A small brushless motor in a sealed plastic hull loses 25 W at full power. Your piece carries its weight and leads that heat to two metal studs, whose heads lie in the lake.

Datum: the middle between the studs, on their top faces.
- Studs: M5, 19 mm either side, with flat seats 13.8 mm across, 0.4 mm above the hull's bottom.
- Motor flange: 38 mm across. Two M3 screws, 12.5 mm either side, meet its after face 13 mm ahead and 19.5 mm up. This face leans 9° back, its top toward the studs.
- Behind the flange the housing is 15 mm wide and must pass through. Its underside lies 4.8 mm up at the studs, and 3.2 mm up 10 mm behind them.
- Other parts: a printed bed 15 mm behind the studs, and cables 34 mm to starboard.

The glued-in shaft line may lie up to 0.5 mm off true. Motor torque peaks at 0.25 N m. Quantity: 300 a year.

Heat sets the material. Pure 1050 aluminium conducts about 1.6 times as well as 5052, and the forces are small: 0.25 N m over 25 mm is 10 N at each screw. Sheet of 2 mm, laser cut and bent once, does the job.

The foot lies on both studs. Two cheeks rise from its front edge, bent by 99° so that they meet the leaning flange flat. Between them a gap of 15.4 mm passes the housing. Each cheek is 22 mm wide at the bend and narrows to 10 mm at the top, above the screw, where little heat flows. Taken as two strips 20 mm long, 18 wide and 2 thick, they resist with about 1.3 K/W, or some 30 K at 25 W. Joints and water film come on top, so the motor's temperature is still to be tested.

The stud holes are 6.5 mm for M5, which gives 0.75 mm of play for the shaft line's scatter ahead and sideways. Its scatter in height is taken at the cheeks. Round 3.4 mm holes there would leave the M3 screws 0.2 mm of the 0.5 mm needed. With the other 0.3 mm the foot would stand off its seats, or the nuts would strain the glued shaft line. So the screws pass through slots 3.4 mm wide and 4.4 mm long, running up the cheeks, which gives 0.7 mm up and down. The motor's screws are tightened last, after the stud nuts. The torque's 10 N at each screw pulls along the slots, and friction holds it: 500 N of clamp at 0.1 on heat paste gives 50 N. The foot spans 60 mm, clear of the cables.

The part in CadQuery (millimetres):

```python
"""Motor bracket. Pure aluminium, for its conduction. The motor's screws clamp its cheeks to the housing's flange, and the nuts its foot to the studs, both on heat paste."""

from math import cos, radians, sin, tan
import cadquery as cq

M3_CLEAR = 3.4
HULL_WALL = 1.8
KEEL_Z = 27
BILGE_Z = KEEL_Z + HULL_WALL
PLATE = 2
SHAFT_RISE = 9
PROP_Y = 92
PROP_Z = 23.5
BODY_FLATS = 15
MOTOR_AT = 164
MOTOR_FLANGE = 3
MOTOR_HOLES = [(12.5, 0), (-12.5, 0), (0, 9.5), (0, -9.5)]  # M3 at 25 and 19, the 35 mm motors' standard
FORK_ANGLE, FORK_BEND_R, FORK_HALF, FORK_TIP_HALF, FORK_GAP = 90 + SHAFT_RISE, 2, 30, 18, BODY_FLATS / 2 + 0.2
FORK_TOP, FORK_HEEL, FORK_HOLE, FORK_SLOT = 7, 10, 6.5, 4.4  # above the motor's screws; behind the studs; play for the shaft line's scatter ahead and sideways, and in height
STUD_X = 19
STUD_Y = 238
STUD_PROUD = 0.4


def slope(angle):
    return tan(radians(angle))


def on_shaft(along):
    """The side view of a point on the shaft line."""
    return PROP_Y + along * cos(radians(SHAFT_RISE)), PROP_Z + along * sin(radians(SHAFT_RISE))


SIDES = (1, -1)

# Where the bend between foot and cheeks starts, and the screws' height on the cheeks, from the bend's end
y, z = on_shaft(MOTOR_AT - MOTOR_FLANGE)
height, setback = z - (BILGE_Z + STUD_PROUD), (FORK_BEND_R + PLATE) * slope(FORK_ANGLE / 2)
bend, screw = y + height * slope(SHAFT_RISE) - setback - STUD_Y, height / cos(radians(SHAFT_RISE)) - setback
pivot_z = PLATE + FORK_BEND_R

foot = (
    cq.Workplane("XY")
    .polyline([
        (FORK_HALF, -FORK_HEEL), (FORK_HALF, bend), (FORK_GAP, bend), (FORK_GAP, 0),
        (-FORK_GAP, 0), (-FORK_GAP, bend), (-FORK_HALF, bend), (-FORK_HALF, -FORK_HEEL),
    ])
    .close()
    .extrude(PLATE)
    .edges("|Z").edges("<Y").fillet(8)
    .edges("|Z").edges(cq.selectors.BoxSelector((-FORK_GAP - 1, -1, -1), (FORK_GAP + 1, 1, PLATE + 1))).fillet(5)
    .pushPoints([(side * STUD_X, 0) for side in SIDES])
    .circle(FORK_HOLE / 2)
    .cutThruAll()
)

# The cheek is drawn flat from the bend's end, then turned up about the bend's axis
cheek = (
    cq.Workplane("XY")
    .polyline([(FORK_GAP, 0), (FORK_HALF, 0), (FORK_TIP_HALF, screw + FORK_TOP), (FORK_GAP, screw + FORK_TOP)])
    .close()
    .extrude(PLATE)
    .edges("|Z").edges(">Y").edges(">X").fillet(3)
    .edges("|Z").edges("<X").edges(">Y").fillet(1.5)
    .pushPoints([(MOTOR_HOLES[0][0], screw)])
    .slot2D(FORK_SLOT, M3_CLEAR, 90)
    .cutThruAll()
    .translate((0, bend, 0))
    .rotate((0, bend, pivot_z), (1, bend, pivot_z), FORK_ANGLE)
)

arm = (
    cq.Workplane("XZ", origin=(0, bend, 0))
    .center((FORK_HALF + FORK_GAP) / 2, PLATE / 2)
    .rect(FORK_HALF - FORK_GAP, PLATE)
    .revolve(FORK_ANGLE, (0, pivot_z - PLATE / 2), (1, pivot_z - PLATE / 2))
    .union(cheek)
)

result = foot.union(arm).union(arm.mirror("YZ"))
```
